Design the sliding spool of a 5/2 air valve.

Datum: the middle of the block's bore, 12 mm in diameter and 63 mm long. Ring chambers open into the bore, each 5.6 mm wide at its mouth: supply at 0, outlets at −12 and +12, exhausts at −20.2 and +20.2.

At rest the spool is pushed against the + end; a pilot piston there moves it 5 mm toward the − end. At rest supply feeds the + outlet and the − outlet exhausts; shifted, they swap. At the − end a return spring, 4.7 mm outside, is 24 mm long at rest, 4 mm of it in the cover. Supply air must also reach that end to help the spring.

Air is 2 to 8 bar. We stock O-rings of 8.5 × 1.8 mm. The spool must be light and must not rust.

The spool is turned from 6061 aluminium bar and anodised: light, and free of rust. It is 58 mm long, the bore less the stroke, and 11.85 mm in diameter.

It carries six O-rings. Pairs at 10.5 and 13.5 mm each side of the middle straddle the outlets' positions. At rest the spool stands 2.5 mm to the + side, so rings at −8 and +16 mm close the lands; shifted, the mirror-image pair does. Rings at 27 mm seal the ends. Grooves of 8.8 mm diameter squeeze the cord by 11%, which keeps friction low. Between the two pairs, and from each pair to its end ring, the spool is necked to 8 mm for the air.

The spring's hole is 5 mm wide and 15 mm deep: 24 mm less the stroke and the cover's 4 mm. A 3 mm drilling carries on from it to a 2 mm cross hole in the middle neck, which brings supply air to the spring end.

CAD program (FreeCAD, mm):

```python
"""Spool. The origin is its own middle, which at rest stands 2.5 mm to the + side of the bore's middle; X points to the + end."""

import FreeCAD as App
import Part
from FreeCAD import Vector

X = Vector(1, 0, 0)
Z = Vector(0, 0, 1)
SIDES = (-1, 1)
NAMUR_X = 12
BLOCK_END = 31.5
SPOOL_D = 11.85
SPOOL_NECK = 8
SPOOL_STROKE = 5
SPOOL_END = BLOCK_END - SPOOL_STROKE / 2
SPOOL_RINGS = [s * x for s in SIDES for x in (NAMUR_X - 1.5, NAMUR_X + 1.5, SPOOL_END - 2)]
# diameter, start, end
SPOOL_GROOVES = [(8.8, x - 1.1, x + 1.1) for x in SPOOL_RINGS] + [(SPOOL_NECK, -25, -15.5), (SPOOL_NECK, -8.5, 8.5), (SPOOL_NECK, 15.5, 25)]
SPRING_HOLE = 15
# place, along, diameter, depth
SPOOL_HOLES = [
    (Vector(-SPOOL_END, 0, 0), X, 5, SPRING_HOLE),  # spring seat
    (Vector(-SPOOL_END, 0, 0), X, 3, SPOOL_END - 1),  # air to the spring end
    (Vector(-3, 0, SPOOL_NECK / 2 + 1), -Z, 2, SPOOL_NECK + 2),  # cross hole
]


def turned(profile):
    """Revolves a closed outline of (place along X, radius) about the X axis."""
    points = [Vector(x, r, 0) for x, r in profile]
    outline = Part.Face(Part.makePolygon(points + points[:1]))
    return outline.revolve(Vector(0, 0, 0), X, 360)


profile = [(-SPOOL_END, 0), (-SPOOL_END, SPOOL_D / 2)]
for d, start, end in sorted(SPOOL_GROOVES, key=lambda g: g[1]):
    profile += [(start, SPOOL_D / 2), (start, d / 2), (end, d / 2), (end, SPOOL_D / 2)]
profile += [(SPOOL_END, SPOOL_D / 2), (SPOOL_END, 0)]

spool = turned(profile)
for place, along, d, depth in SPOOL_HOLES:
    spool = spool.cut(Part.makeCylinder(d / 2, depth, place, along))

result = spool
Part.show(result)
```
